A ball launcher pushes 40.0 to 40.6 mm balls from its base up through a curved column to a throwing head. The column is split along y = 0; this piece is the half at negative y. Two per machine, 8,000 a year.

Datum: table surface at the machine's centre; x outward, z up, mm.
- Ball path: enters level at x 115, z 74.5; leaves upward at x 199, z 170. The duct must be 43 clear.
- Base: vertical face at x 115 in a recess reaching y -37; a ledge at z 101, which runs in to x 88 and is bevelled 1.5 at its edge over that face, takes an M4 thumb screw at (102, -30).
- Elbow above: seats at z 170, with 2.2 screws from above at x 199 ±28, y -27.5, and pockets 4.15 across, 1.4 deep round them.
- Other half: a round 4.8 socket at (x 204, z 32), slots of that width at (132, 28) and (208, 76), and a groove 1.08 wide, 1.6 deep, 1 under the skin.
- Load: 40 N down, 185 in front of the column.

No straight core can leave a duct with a right-angle bend and a straight run, which is why the column is split. Each half is then an open moulding in ABS, which solvent cement joins well. The mould opens along y; the thumb screw's hole and the elbow's screw holes and spigots stand along z, so they need slides that draw upward.

The ball's path bends at 77.5 mm radius. Beside the duct the wall is 2 mm. The load bends the column with 40 x 0.185 = 7.4 N m; on a 47 mm square tube with 2 mm walls that is about 1.4 MPa, so stiffness at the base matters more. The foot therefore flares to 56 wide over the whole column and becomes a closed box with 3 mm outer walls, thin ribs and the duct's floor as its roof, 1.5 mm thick at the seam. An end plate fills the base's recess, and a 4 mm tongue lies under the thumb screw.

Three 4.7 mm pegs locate the halves: one in the round socket, two in slots that allow for shrinkage. A tongue 1.5 high follows the seam and gives the cement area. Small spigots round the upper screw holes centre the elbow.

The model, in CadQuery:

```python
"""Column peg half."""

import math
import cadquery as cq

DUCT = 43  # clear width of the ball ducts
DRAFT = 0.6
FILLET = 1
PLAY = 0.2  # between mouldings
SMALL_PILOT = 1.75
SPIGOT_D, SPIGOT_H = 4, 1.2  # on screw bosses that locate two mouldings
WING_Z = 105
BAY_X, BAY_HALF = 115, 37  # the recess in each side that takes a column
TONGUE_X, TONGUE_T = 88, 4
WING_X = 118
THUMB_X, THUMB_Y = 102, 30
DUCT_Z = 74.5
COLUMN_X = 199
COLUMN_HALF = 23.5
BOX_WALL, BOX_RIBS, BOX_TOP, BOX_FILLET = 3, (150, 186), 122, 0.8  # under the duct
SHOE_Z0, SHOE_Z1, SHOE_Z2, SHOE_HALF, SHOE_OUT = 8, 25, 49, 28, 2
BEND_R = 77.5  # of the ball's path
BEND_X, BEND_Z = COLUMN_X - BEND_R, DUCT_Z + BEND_R
JOINT_Z = 170
EAR_T = 4
EAR_D = 7
LOW_EAR_X = 28
LOW_EAR_Y = 27.5
LOW_EAR_L = 12
LIP_IN, LIP_T, LIP_H = 1.05, 0.95, 1.5  # tongue round the seam of the halves
COLUMN_PEGS = [(204, 32), (132, 28), (208, 76)]  # the first is the datum


def lean(height, draft=DRAFT):
    return height * math.tan(math.radians(draft))


def block(x0, x1, z0, z1, depth=BAY_HALF, draft=DRAFT):
    """A block that stands on the seam and runs along -y. It narrows by the draft."""
    return (
        cq.Workplane("XZ")
        .moveTo((x0 + x1) / 2, (z0 + z1) / 2)
        .rect(x1 - x0, z1 - z0)
        .extrude(depth, taper=draft)
    )


def along_bend(section):
    """A section in (radius, y), drawn down the column, round its bend and out to the bay."""
    start = cq.Workplane("XY", origin=(BEND_X, 0, BEND_Z)).placeSketch(section)
    level = start.extrude(BAY_X - 20 - BEND_X).rotate((BEND_X, 0, BEND_Z), (BEND_X, 1, BEND_Z), 90)
    return (
        start.extrude(JOINT_Z + 20 - BEND_Z)
        .union(start.revolve(90, (0, 0, 0), (0, 1, 0)))
        .union(level)
    )


def outside_bend(r):
    """All that lies outside the column's bend, at radius r."""
    far = 200
    return along_bend(
        cq.Sketch().polygon([(r, 0), (r + lean(BAY_HALF), -BAY_HALF), (far, -BAY_HALF), (far, 0), (r, 0)])
    )


def is_sharp(edge, shape):
    """Whether the two faces at an edge meet at a clear angle."""
    normals = [face.normalAt(edge.positionAt(0.5)) for face in edge.ancestors(shape, "Face").Faces()]
    return normals[0].cross(normals[-1]).Length > 0.3


def column_section(z, out, half, inset):
    x0, x1 = BAY_X + PLAY + inset, COLUMN_X + COLUMN_HALF + out - inset
    return (
        cq.Sketch()
        .polygon([(x0, 0), (x0, inset - half), (x1 - lean(half), inset - half), (x1, 0), (x0, 0)])
        .vertices(">(1,-1,0)")
        .fillet(5 - inset)
        .moved(cq.Location(cq.Vector(0, 0, z)))
    )


def column_body(inset):
    rows = [(SHOE_Z0 - 1, SHOE_OUT, SHOE_HALF), (SHOE_Z1, SHOE_OUT, SHOE_HALF), (SHOE_Z2, 0, COLUMN_HALF), (JOINT_Z + inset, 0, COLUMN_HALF)]
    side = inset - COLUMN_HALF
    rim = cq.selectors.BoxSelector(
        (BAY_X, side - 0.01, DUCT_Z + 10), (COLUMN_X - COLUMN_HALF + 5, side + 0.01, JOINT_Z)
    )
    return (
        cq.Workplane("XY")
        .placeSketch(*[column_section(*row, inset) for row in rows])
        .loft(ruled=True)
        .intersect(block(BAY_X + PLAY + inset * 1.4, 2 * COLUMN_X, SHOE_Z0 + inset, 2 * JOINT_Z))
        .intersect(outside_bend(BEND_R - COLUMN_HALF + inset))
        .edges(rim)
        .fillet(6 - inset)
    )


def box_cells():
    """The rooms of the closed box under the duct, between its ribs."""
    room = column_body(BOX_WALL).intersect(outside_bend(BEND_R + DUCT / 2 + 1.5))
    rib0, rib1 = BOX_RIBS
    spans = [(0, rib0 - 0.7, 0, BOX_TOP)]
    for x0, x1 in ((rib0 + 0.7, rib1 - 0.7), (rib1 + 0.7, 2 * COLUMN_X)):
        spans += [(x0, x1, 0, SHOE_Z2 + 3), (x0, x1, SHOE_Z2 + 4.4, BOX_TOP)]
    cells = []
    for span in spans:
        cell = room.intersect(block(*span))
        edges = [e for e in cell.edges().vals() if e.Center().y < -1 and is_sharp(e, cell.val())]
        cells.append(cell.newObject(edges).fillet(BOX_FILLET))
    return cells


def column_duct():
    r0, r1, depth = BEND_R - DUCT / 2, BEND_R + DUCT / 2, DUCT / 2
    return along_bend(
        cq.Sketch()
        .polygon([(r0, 0), (r0 + lean(depth), -depth), (r1 - lean(depth), -depth), (r1, 0), (r0, 0)])
        .vertices("<Y")
        .fillet(4)
    )


def column_flange():
    """The flange at the joint between column and elbow, with the ears which run out from its corners."""
    z0, height = JOINT_Z - EAR_T - 1, EAR_T + 1
    flange = (
        cq.Workplane("XY", origin=(COLUMN_X, 0, z0))
        .placeSketch(cq.Sketch().rect(2 * COLUMN_HALF + 3, 2 * COLUMN_HALF + 4).vertices().fillet(3))
        .extrude(height, taper=DRAFT)
    )
    neck = (
        cq.Workplane("XY", origin=(-LOW_EAR_L / 2, 0, z0))
        .rect(LOW_EAR_L, EAR_D - 0.2)
        .extrude(height, taper=DRAFT)
    )
    ear = cq.Workplane("XY", origin=(0, 0, z0)).circle(EAR_D / 2).extrude(height, taper=DRAFT).union(neck)
    for a in (-1, 1):
        flange = flange.union(
            ear.rotate((0, 0, 0), (0, 0, 1), math.degrees(math.atan2(-1, a)))
            .translate((COLUMN_X + a * LOW_EAR_X, -LOW_EAR_Y, 0))
        )
    # drafted underside
    return flange.intersect(
        block(COLUMN_X - BAY_HALF, COLUMN_X + BAY_HALF, JOINT_Z - EAR_T - lean(LOW_EAR_Y), 2 * JOINT_Z)
    )


def column_half():
    x0, edge = BAY_X + PLAY, BAY_HALF - PLAY
    # end plate; the walls of the base's recess take the head's overhang from it
    plate = block(x0, WING_X, SHOE_Z0, WING_Z + 1, edge).intersect(block(0, COLUMN_X, 0, WING_Z, BAY_HALF, 0))
    # tongue under the thumb screws
    tongue = (
        cq.Workplane("XY", origin=(0, 0, WING_Z - TONGUE_T))
        .polyline([(TONGUE_X + PLAY, 0), (TONGUE_X + PLAY + lean(edge), -edge), (x0 + 1.5, -edge), (x0 + 1.5, 0)])
        .close()
        .extrude(TONGUE_T)
    )
    # roots of the tongue and the end plate
    under = WING_Z - TONGUE_T
    tongue_root = cq.selectors.BoxSelector((BAY_X, -BAY_HALF, under - 0.5), (BAY_X + 1, -1, under + 0.5))
    plate_root = cq.selectors.BoxSelector(
        (WING_X - 1, -SHOE_HALF - 1, SHOE_Z0 + 1), (WING_X + 0.5, -1, under - 1)
    )
    half = (
        column_body(0)
        .union(column_flange())
        .union(plate)
        .union(tongue)
        .edges(tongue_root + plate_root)
        .fillet(FILLET)
    )
    for cell in box_cells():
        half = half.cut(cell)
    half = half.cut(column_duct())
    half = half.cut(cq.Workplane("XY", origin=(THUMB_X, -THUMB_Y, under)).circle(4.5 / 2).extrude(TONGUE_T))

    ears = [(COLUMN_X + x, -LOW_EAR_Y) for x in (-LOW_EAR_X, LOW_EAR_X)]
    spigots = (  # locates the elbow
        cq.Workplane("XY", origin=(0, 0, JOINT_Z))
        .pushPoints(ears)
        .circle(SPIGOT_D / 2)
        .extrude(SPIGOT_H, taper=5)
    )
    pilots = (  # cored holes for tapping screws
        cq.Workplane("XY", origin=(0, 0, JOINT_Z + SPIGOT_H))
        .pushPoints(ears)
        .circle(SMALL_PILOT / 2)
        .extrude(-(SPIGOT_H + EAR_T + 1), taper=0.55)
    )
    return half.union(spigots).cut(pilots)


def peg_root(z):
    """Inside the wall that a peg at this height stands on."""
    return COLUMN_HALF + (SHOE_HALF - COLUMN_HALF) * min(max((SHOE_Z2 - z) / (SHOE_Z2 - SHOE_Z1), 0), 1) - BOX_WALL + 1


def outer_band(height, outer, inner):
    """The band along the bottom and the outer side of the seam, at a height over it."""

    def line(inset):
        x = COLUMN_X + COLUMN_HALF - inset
        return [(BAY_X, SHOE_Z0 + inset), (x + SHOE_OUT, SHOE_Z0 + inset), (x + SHOE_OUT, SHOE_Z1), (x, SHOE_Z2), (x, JOINT_Z)]

    slope = lean(height, 3)
    outline = line(outer + slope) + line(inner - slope)[::-1]
    return cq.Wire.makePolygon([cq.Vector(x, height, z) for x, z in outline], close=True)


def seam_tongue(outer, inner):
    """A tongue round the seam, between two depths under the column's skin."""
    r, slope = BEND_R - COLUMN_HALF, lean(LIP_H, 3)
    bend = along_bend(
        cq.Sketch().polygon(
            [(r + outer, 0), (r + inner, 0), (r + inner - slope, LIP_H), (r + outer + slope, LIP_H), (r + outer, 0)]
        )
    )
    side = cq.Solid.makeLoft([outer_band(0, outer, inner), outer_band(LIP_H, outer, inner)], True)
    return bend.union(cq.Workplane(obj=side)).intersect(
        block(WING_X + 4, 2 * COLUMN_X, 0, JOINT_Z - EAR_T - 2, -LIP_H, 3)
    )


half = column_half()
for x, z in COLUMN_PEGS:
    half = half.union(
        cq.Workplane("XZ", origin=(x, 4, z)).circle(4.7 / 2).extrude(4 + peg_root(z), taper=-0.5)
    )
half = half.union(seam_tongue(LIP_IN, LIP_IN + LIP_T - 0.02))  # tongue

result = half
```
